- Stops a left and a right landing leg from spreading. It lies on the floor inside a drone's body, above the two leg sockets.
- Datum: the body's centreline. Each socket's four M3 screws pass down through the brace at ±146.3 ±18 mm along it and ±8 mm across.
- In a 5 g landing each leg feeds in 46 N m, which bends the middle downward. The 1.5 mm floor plate adds almost no stiffness.
- Room: 344 mm between the side walls, 30 mm wide; wires cross 25 mm above the floor.
- Every gram counts in flight.
- 800 a year.

What matters here is bending strength for little mass in a low space. A channel standing open side up gives both. Its flat base takes the screws, and its two walls supply the depth.

Stock 6061-T6 channel, 25 x 20 x 1.5 mm, needs only sawing, drilling and anodising. At 338 mm it leaves 3 mm to each side wall, and it stays 5 mm under the wires.

The weakest section is at the inner pair of screw holes. With two 3.4 mm holes out of the base, 272 mm³ remain: 46 N m / 272 mm³ = 170 MPa, in compression along the top edges. The alloy yields at about 240 MPa.

The open top also lets a key reach the screw heads.

The part in OpenSCAD (millimetres):

```openscad
// Leg brace.

$fn = 96;

CLEAR_3 = 3.4;
BODY_Z = 434;
BRACE_W = 25;
BRACE_H = 20;
BRACE_WALL = 1.5;
BRACE_LENGTH = 338;
SKID_X = 297;
FOAM_D = 40;
SKID_Z = FOAM_D / 2;
LEG_TILT = 20;
LEG_FOOT_SCREWS = [18, 8];
eps = 0.01;

function leg_x(z) = SKID_X - (z - SKID_Z) * tan(LEG_TILT);

// A box between two values on each axis.
module block(x, y, z) {
    translate([x[0], y[0], z[0]])
        cube([x[1] - x[0], y[1] - y[0], z[1] - z[0]]);
}

module brace_holes() {
    for (x = [-leg_x(BODY_Z), leg_x(BODY_Z)],
         u = [-1, 1] * LEG_FOOT_SCREWS[0],
         v = [-1, 1] * LEG_FOOT_SCREWS[1])
        translate([x + u, v, -eps])
            cylinder(d = CLEAR_3, h = BRACE_WALL + 2 * eps);
}

difference() {
    block([-BRACE_LENGTH / 2, BRACE_LENGTH / 2], [-BRACE_W / 2, BRACE_W / 2], [0, BRACE_H]);
    block([-BRACE_LENGTH / 2 - eps, BRACE_LENGTH / 2 + eps],
          [BRACE_WALL - BRACE_W / 2, BRACE_W / 2 - BRACE_WALL],
          [BRACE_WALL, BRACE_H + eps]);
    brace_holes();
}
```
